A servo motor behind a robot's elbow must drive a gear some 400 mm ahead of it, across a dry space between two grease rooms. This shaft makes the link. Distances run forward from the motor's mounting face.

- Motor shaft: 24 mm, free from 6 to 55 mm; key 8 mm wide, 3 proud, from 11 to 50 mm.
- Gear: 64 teeth, module 2, 20°, face from 407 to 428 mm, axis 82 mm away.
- One ball bearing, 40 × 68 × 15, from 368 to 383 mm; it locates the shaft endwise and is fitted from the gear end.
- Two lip seals for a 40 mm shaft, at 96 to 103 and 358 to 365 mm. The shaft goes in from the front, motor end first, through the front lip; the rear seal is then pushed on over the motor end.
- Peak torque 34 N m, reversing, up to 3,300 rpm.
- 300 a year.

Cutting the pinion on the shaft itself saves a joint where there is little room for one. The centre distance gives 18 teeth. Their tips are cut to 39.6 mm, so the 40 mm bearing slides over them. At 34 N m the tooth force is 1.9 kN, about 140 MPa at the root; 42CrMo4 with induction-hardened teeth suits that. Under the two seal lips the shank runs at 6.9 m/s, so it is induction-hardened there too, to 55 HRC; the rest stays tough.

The shaft is 423 mm long. Its shank is ground to 40 mm for bearing and seals, with a circlip groove on each side of the bearing. The motor end is a socket, 24 mm wide and 52 deep, with an open slot for the key. The motor's own shaft therefore supports that end, and one bearing is enough.

A slot edge would cut the seal lips on the way in. The last 62 mm is therefore a 38 mm neck, and a 3 mm ramp opens the lips gently. The neck leaves a 7 mm wall round the socket.

The model, in CadQuery:

```python
"""Roll pinion shaft. z = 0 is its gear end, 430 mm forward of the motor's mounting face; z runs back toward the motor."""

import math
import cadquery as cq


def polar(radius, angle):
    return (radius * math.cos(math.radians(angle)), radius * math.sin(math.radians(angle)))


LEAD = 0.5
SEAL_NECK = 38
SEAL_RAMP = 3
JOURNAL = 0.02
B6008_BORE, B6008_WIDTH = 40, 15
CLIP_40_SEAT, CLIP_40_GROOVE, CLIP_40_SLOT = 40, 37.5, 1.85
WRIST_MOTOR_SHAFT, WRIST_MOTOR_REACH, WRIST_MOTOR_KEY = 24, 55, 8
MOTOR_SHOULDER = 6
ROLL_LENGTH = 80
HUB_PROUD = 6
ROLL_PINION_MODULE, ROLL_PINION_TEETH, ROLL_PINION_WIDTH = 2, 18, 25
BACKLASH, PRESSURE_ANGLE = 0.12, 20
BARREL_REAR = 210
ROLL_FACE = -284
PLATE_THICK = 20
WRIST_MOTOR_FACE = BARREL_REAR + PLATE_THICK
ROLL_GEAR_AT = ROLL_FACE + ROLL_LENGTH + HUB_PROUD
ROLL_SHAFT_AT, ROLL_BEARING_AT = ROLL_GEAR_AT - 2, 47
ROLL_SHAFT_LENGTH, ROLL_NECK, ROLL_TIP_D = WRIST_MOTOR_FACE - MOTOR_SHOULDER - 1 - ROLL_SHAFT_AT, 62, 39.6  # the bearing passes over the shortened teeth


def revolved(profile):
    """A round body from (diameter, level) pairs."""
    points = [(0, profile[0][1]), *((d / 2, level) for d, level in profile), (0, profile[-1][1])]
    return cq.Workplane("YZ").polyline(points).close().revolve(360, (0, 0, 0), (0, 1, 0))


def seat(d, mouth, floor):
    """A fitting bore with its lead-in."""
    return revolved([(d + 2 * LEAD, mouth), (d, mouth + math.copysign(LEAD, floor - mouth)), (d, floor)])


def necked(start, neck, end):
    """A 40 mm journal that runs down a ramp to its neck."""
    d = B6008_BORE + JOURNAL
    return revolved([(d - 2 * LEAD, start), (d, start + LEAD), (d, neck - SEAL_RAMP), (SEAL_NECK, neck), (SEAL_NECK, end - LEAD), (SEAL_NECK - 2 * LEAD, end)])


def clip_groove(level, way):
    return (
        cq.Workplane("XY", origin=(0, 0, level))
        .circle(CLIP_40_SEAT / 2 + 1)
        .circle(CLIP_40_GROOVE / 2)
        .extrude(way * CLIP_40_SLOT)
    )


def flank(module, teeth, radius):
    """Half the angle of an involute tooth at that radius."""
    base = module * teeth / 2 * math.cos(math.radians(PRESSURE_ANGLE))
    involute = [math.tan(a) - a for a in (math.radians(PRESSURE_ANGLE), math.acos(min(base / radius, 1)))]
    return math.degrees((math.pi * module / 2 - BACKLASH) / (module * teeth) + involute[0] - involute[1])


def tooth_radii(module, teeth, addendum=1):
    """Root, foot of the involute, its middle, and tip."""
    pitch = module * teeth / 2
    root, tip = pitch - 1.25 * module, pitch + addendum * module
    foot = max(pitch * math.cos(math.radians(PRESSURE_ANGLE)), root + 0.3 * module)
    return root, foot, (foot + tip) / 2, tip


def spur(module, teeth, width):
    """Involute teeth from z = 0 up, one tooth on +x."""
    step = 360 / teeth
    radii = tooth_radii(module, teeth)

    def side(k, way):
        return [polar(r, k * step + way * flank(module, teeth, r)) for r in radii]

    outline = cq.Workplane("XY").moveTo(*side(0, -1)[0])
    for k in range(teeth):
        rise, fall = side(k, -1), side(k, 1)
        if k:
            outline = outline.lineTo(*rise[0])
        outline = (
            outline.lineTo(*rise[1])
            .threePointArc(rise[2], rise[3])
            .lineTo(*fall[3])
            .threePointArc(fall[2], fall[1])
            .lineTo(*fall[0])
        )
    return outline.close().extrude(width)


ROLL_SOCKET = WRIST_MOTOR_REACH - MOTOR_SHOULDER + 3
ROLL_SLOT_START, ROLL_SLOT_END, ROLL_SLOT_FLOOR = ROLL_SHAFT_LENGTH - ROLL_SOCKET + 4, ROLL_SHAFT_LENGTH + 8, 10

# takes the motor's key
key_slot = (
    cq.Workplane("YZ", origin=(ROLL_SLOT_FLOOR, 0, 0))
    .center(0, (ROLL_SLOT_START + ROLL_SLOT_END) / 2)
    .rect(WRIST_MOTOR_KEY, ROLL_SLOT_END - ROLL_SLOT_START)
    .extrude(25 - ROLL_SLOT_FLOOR)
    .edges("|X")
    .fillet(3.5)
)

result = (
    spur(ROLL_PINION_MODULE, ROLL_PINION_TEETH, ROLL_PINION_WIDTH)
    .intersect(revolved([(ROLL_TIP_D, 0), (ROLL_TIP_D, ROLL_PINION_WIDTH)]))
    .union(revolved([(30, 1), (30, ROLL_BEARING_AT)]))
    .union(necked(ROLL_BEARING_AT - 6, ROLL_SHAFT_LENGTH - ROLL_NECK, ROLL_SHAFT_LENGTH))
    .cut(clip_groove(ROLL_BEARING_AT, -1))
    .cut(clip_groove(ROLL_BEARING_AT + B6008_WIDTH, 1))
    .cut(seat(WRIST_MOTOR_SHAFT, ROLL_SHAFT_LENGTH, ROLL_SHAFT_LENGTH - ROLL_SOCKET))
    .cut(key_slot)
)
```
